- Job: close the encoder's chamber at the back of a servo motor against coolant (IP67), and carry the signal connector. It comes off for service.
- Datum: the housing's joint face and the axis, with y up.
- Housing: bore 73 mm, 3.5 mm deep. A rubber gasket, 81 x 74.8 x 1 mm, lies in a recess 0.8 mm deep. Four M3 threads at (24, 38) and its quarter turns.
- Connector: faces up, 16 mm off the axis toward -x and 15.5 mm behind the joint. Flange 22 mm square, four M2.5 screws 17 mm apart, 6 mm long, through a 1.5 mm flange. Its gasket is 0.5 mm thick. Below the flange are a 13.5 mm shell, 7 mm deep, and 4 mm of solder cups.
- Inside: a 60 mm round board with plugs that reach 16.5 mm behind the joint, and a loop of five wires.
- At most 45 mm long behind the joint. Up to 95 °C.
- Needed: 30,000 a year.

A closed cup with a side opening, at this number, suits a pressure die with one slide. I use A380; the joint face and the connector's pad are machined.

The cup is 79 mm across, with a 4 mm rim and four ears for the M3 screws. Inside it is 23.5 mm deep, which clears the plugs at 16.5 mm. A spigot of 72.9 mm, 2.5 mm long, centres it in the 73 mm bore, and the rim squeezes the gasket from 1 to 0.8 mm.

The connector sits on a flat pad, 23 mm square, 40 mm above the axis. The slide cores a tapered hole of 15 mm at its mouth for the 13.5 mm shell. The M2.5 holes are blind, so that no coolant follows the threads. Those nearer the middle end 33.7 mm above the axis, where the cup's inside already begins at the rim. A strip of metal under the pad, down to 31.5 mm, keeps them closed.

With the pad the cover is 27 mm long behind the joint.

The model, in FreeCAD:

```python
"""Encoder cover."""

import math
import FreeCAD as App
import Part
from FreeCAD import Vector

STOCK = 0.5
DRAFT = 1.5  # outside
DEEP_DRAFT = 2  # in deep cores and bores
BLEND = 1  # where a round wall stands on a plate
SMALL_TAP = (2.5, 0.45, 5.3, 6.3)
CLEAR = {2.5: 2.9, 3: 3.4, 4: 4.5, 5: 5.5}
NECK_R = 42.5
LEAD_IN = 0.5
EAR_X, EAR_Y, EAR_R = 27.5, 41.5, 2.5
COVER_SCREW_AT = (24, 38)
NECK_BORE = 73
COVER_RIM_T, COVER_R, COVER_L, COVER_EDGE = 4, 39.5, 26, 1.5
COVER_ROOM_R, COVER_BACK_T, COVER_SPIGOT_L = 34.7, 2.5, 2.5
PAD_X, PAD_W, PAD_TOP = -16, 23, 40
PAD_Z = COVER_RIM_T + PAD_W / 2
PAD_BORE, PAD_CORE_L, PAD_UNDER = 15, 18.5, 31.5
SIGNAL = (22, 1.5, 17, 2.5, 15, 9, 13.5, 7)  # CM10 type, ten ways


def lean(height, angle):
    return height * math.tan(math.radians(angle))


def polar(radius, angle):
    return radius * math.cos(math.radians(angle)), radius * math.sin(math.radians(angle))


def turned(point, angle):
    c, s = polar(1, angle)
    return point[0] * c - point[1] * s, point[0] * s + point[1] * c


def pinwheel(point):
    return [turned(point, 90 * side) for side in range(4)]


def square(pitch, x=0, y=0):
    return [(x + a * pitch / 2, y + b * pitch / 2) for a, b in ((1, 1), (-1, 1), (-1, -1), (1, -1))]


def half_section(*points):
    """A half section to revolve about the axis; points are (radius, z) or (radius, z, corner radius)."""
    places = [Vector(p[0], 0, p[1]) for p in points]
    corners = []
    for i, p in enumerate(points):
        at = places[i]
        if len(p) == 3:
            back = (places[i - 1] - at).normalize()
            ahead = (places[(i + 1) % len(places)] - at).normalize()
            half = back.getAngle(ahead) / 2
            reach = p[2] / math.tan(half)
            middle = at + (back + ahead).normalize() * (p[2] / math.sin(half) - p[2])
            corners.append((at + back * reach, middle, at + ahead * reach))
        else:
            corners.append((at,))
    edges = []
    for i, corner in enumerate(corners):
        if len(corner) == 3:
            edges.append(Part.Arc(*corner).toShape())
        edges.append(Part.LineSegment(corner[-1], corners[(i + 1) % len(corners)][0]).toShape())
    return Part.Face(Part.Wire(edges))


def revolved(section):
    return section.revolve(Vector(0, 0, 0), Vector(0, 0, 1), 360)


def foot(radius, z):
    """The first points of a round body that rises from the plate at z, with a blend at its root."""
    return [(0, z - BLEND), (radius + 1.1 * BLEND, z - BLEND), (radius + 1.1 * BLEND, z), (radius, z, BLEND)]


def tapped_hole(x, z, thread, pitch, length, depth):
    """A tapped hole that goes down from the top of the pad."""
    top, down = Vector(x, PAD_TOP, z), Vector(0, -1, 0)
    core = Part.makeCylinder((thread - pitch) / 2, depth, top, down)
    return core.fuse(Part.makeCylinder(thread / 2, length, top, down))


SWING_R = 85  # clears every corner
COVER_HOLES = pinwheel(COVER_SCREW_AT)


def neck_outline(grow, z):
    """The outline of the cover's rim, and of the housing's end that it meets, with four square ears."""
    r, x, y, corner = NECK_R + grow, EAR_X + grow, EAR_Y + grow, EAR_R + grow
    dx, dy = polar(corner, 45)
    side_end = math.sqrt(r**2 - x**2)
    top_end = math.sqrt(r**2 - y**2)
    ear = [
        (x, side_end),
        (x, y - corner),
        (x - corner + dx, y - corner + dy),
        (x - corner, y),
        (top_end, y),
        (0, r),
        (-side_end, x),
    ]
    edges = []
    for side in range(4):
        p = [Vector(*turned(point, 90 * side), z) for point in ear]
        edges += [
            Part.LineSegment(p[0], p[1]).toShape(),
            Part.Arc(p[1], p[2], p[3]).toShape(),
            Part.LineSegment(p[3], p[4]).toShape(),
            Part.Arc(p[4], p[5], p[6]).toShape(),
        ]
    return Part.Wire(edges)


COVER_SPIGOT = [(NECK_BORE / 2 - 0.55, -COVER_SPIGOT_L), (NECK_BORE / 2 - 0.05, -COVER_SPIGOT_L + LEAD_IN), (NECK_BORE / 2 - 0.05, 0)]
PAD_HOLES = square(SIGNAL[2], PAD_X, PAD_Z)


def cover_room():
    back = COVER_L - COVER_BACK_T
    return half_section((0, -COVER_SPIGOT_L), (COVER_ROOM_R, -COVER_SPIGOT_L), (COVER_ROOM_R - lean(back + COVER_SPIGOT_L, DEEP_DRAFT), back, 2), (0, back))


def under_pad_outline(grow, z):
    x0, x1 = PAD_X + 3 - (PAD_W - 6) / 2 - grow, PAD_X + 3 + (PAD_W - 6) / 2 + grow
    y0, y1 = PAD_UNDER - grow, PAD_UNDER + 3 + grow
    return Part.makePolygon([Vector(x0, y0, z), Vector(x1, y0, z), Vector(x1, y1, z), Vector(x0, y1, z), Vector(x0, y0, z)])


def cover_casting():
    """The encoder cover as it leaves the die, which parts at the back of the rim; a slide cores the receptacle's hole."""
    cup_l, spigot_r = COVER_L - COVER_RIM_T, NECK_BORE / 2 + STOCK
    rim_l = COVER_RIM_T + STOCK
    rim = Part.makeLoft([neck_outline(0.15, COVER_RIM_T), neck_outline(0.15 - lean(rim_l, 2.5), -STOCK)], True, True)
    spigot = revolved(half_section((0, 0), (spigot_r + 0.15, 0), (spigot_r, -COVER_SPIGOT_L), (0, -COVER_SPIGOT_L)))
    cup = revolved(half_section(*foot(COVER_R, COVER_RIM_T), (COVER_R - lean(cup_l, DRAFT), COVER_L, COVER_EDGE), (0, COVER_L)))

    wide = (PAD_W + 0.6) / 2
    narrow = wide - lean(PAD_W, 1)
    y, z0, z1 = PAD_TOP + STOCK, PAD_Z - PAD_W / 2, PAD_Z + PAD_W / 2
    pad_outline = Part.makePolygon([
        Vector(PAD_X - wide, y, z0),
        Vector(PAD_X + wide, y, z0),
        Vector(PAD_X + narrow, y, z1),
        Vector(PAD_X - narrow, y, z1),
        Vector(PAD_X - wide, y, z0),
    ])
    pad = Part.Face(pad_outline).extrude(Vector(0, -(PAD_TOP - PAD_UNDER + PAD_W / 2), 0))

    casting = rim.fuse(spigot).fuse(cup).fuse(pad).removeSplitter()
    casting = casting.cut(revolved(cover_room()))
    # metal under the pad, for the receptacle's screws
    under_l = cup_l - 1
    under = Part.makeLoft([under_pad_outline(0, COVER_RIM_T), under_pad_outline(lean(under_l, 1), COVER_RIM_T + under_l)], True, True)
    casting = casting.fuse(under).removeSplitter()
    core = Part.makeCone(
        PAD_BORE / 2,
        PAD_BORE / 2 - lean(PAD_CORE_L, DEEP_DRAFT),
        PAD_CORE_L,
        Vector(PAD_X, PAD_TOP + STOCK, PAD_Z),
        Vector(0, -1, 0),
    )
    return casting.cut(core)


cover = cover_casting()
cover = cover.cut(revolved(half_section(*COVER_SPIGOT, (SWING_R, 0), (SWING_R, -COVER_SPIGOT_L))))
cover = cover.cut(Part.makeBox(PAD_W + 4, 2, PAD_W, Vector(PAD_X - (PAD_W + 4) / 2, PAD_TOP, PAD_Z - PAD_W / 2)))
for x, z in PAD_HOLES:
    cover = cover.cut(tapped_hole(x, z, *SMALL_TAP))
for x, y in COVER_HOLES:
    cover = cover.cut(Part.makeCylinder(CLEAR[3] / 2, COVER_RIM_T + 2, Vector(x, y, -1)))

result = cover.removeSplitter()
Part.show(result)
```
